- Carries a plate handler's turning table on its lift arm.
- Datum: top face of the upper bearing, on the axis; z up, mm.
- Two 6901 bearings (12 x 24 x 6) occupy z −6 to 0 and −20 to −14. Their inner rings must be drawn together from below by an M10 lock nut, 11.4 high, on a 3 mm ring.
- The arm surrounds the shaft with a 21.5 bore up to z 3 and a 30 bore from z 3 to 8.
- A gear wheel, 4 thick with a 10 bore, sits at z 9. Four M3 screws come down through it on a 14 x 17 rectangle.
- Four leads, each 2 mm thick, run up the middle to the table.
- Tipping moment 0.9 N m, either way; turns 141° back and forth.
- 100 a year.

Bearings, nut and wheel share one axis, so the shaft is turned from stainless 303, which machines freely and needs only passivating.

From below it has a 10 mm end for the nut's thread, 17 mm long, and a seat of 11.99 mm for both bearings. The seat is 19 mm long against a 20 mm bearing stack, so the nut clamps the rings and not the step. A 15.5 mm shoulder bears on the upper inner ring alone.

Above it a 28 mm flange, 5 mm thick, turns in the arm's 30 mm bore with 1 mm all round and takes the four M3 threads. A 9.98 mm spigot, 3.5 mm high, centres the wheel and stays below its top face.

The 6 mm bore passes the four leads. On sharp mouths the leads would chafe as the shaft turns 141° back and forth, so both are rounded to a 0.5 mm radius and polished; the chamfered lower end has 1.2 mm of face to take it, and keeps 0.7 mm. At the bearing seat the moment gives 900 / 159 = 6 MPa, so the hollow shaft is ample.

The part in build123d (millimetres):

```python
"""Swivel shaft. The leads to the table and the shovel run up through it."""

from build123d import *

ON = (Align.CENTER, Align.CENTER, Align.MIN)


def grid(dx, dy, about=(0, 0)):
    return [(about[0] + i * dx / 2, about[1] + j * dy / 2) for i in (-1, 1) for j in (-1, 1)]


SWIVEL_BEARING = (12, 24, 6)
CUP_RIB = 8
BEARING_STACK = 2 * SWIVEL_BEARING[2] + CUP_RIB
WHEEL_SCREWS = grid(14, 17)
SHAFT = [(10, 17), (11.99, BEARING_STACK - 1), (15.5, 4), (28, 5), (9.98, 3.5)]
SHAFT_BORE, MOUTH_R = 6, 0.5  # both mouths are rounded, then polished, to spare the leads


def holes(places, d, depth=None):
    with Locations(*places):
        Hole(d / 2, depth)


def turned(steps, z=0):
    for d, length in steps:
        with Locations((0, 0, z)):
            Cylinder(d / 2, length, align=ON)
        z += length


with BuildPart() as shaft:
    turned(SHAFT, -SHAFT[0][1] - SHAFT[1][1])
    chamfer(shaft.edges().sort_by(Axis.Z)[0], 0.8)
    holes([(0, 0)], SHAFT_BORE)
    fillet([shaft.faces().sort_by(Axis.Z)[end].inner_wires()[0].edge() for end in (0, -1)], MOUTH_R)
    holes(WHEEL_SCREWS, 3)

result = shaft.part
```
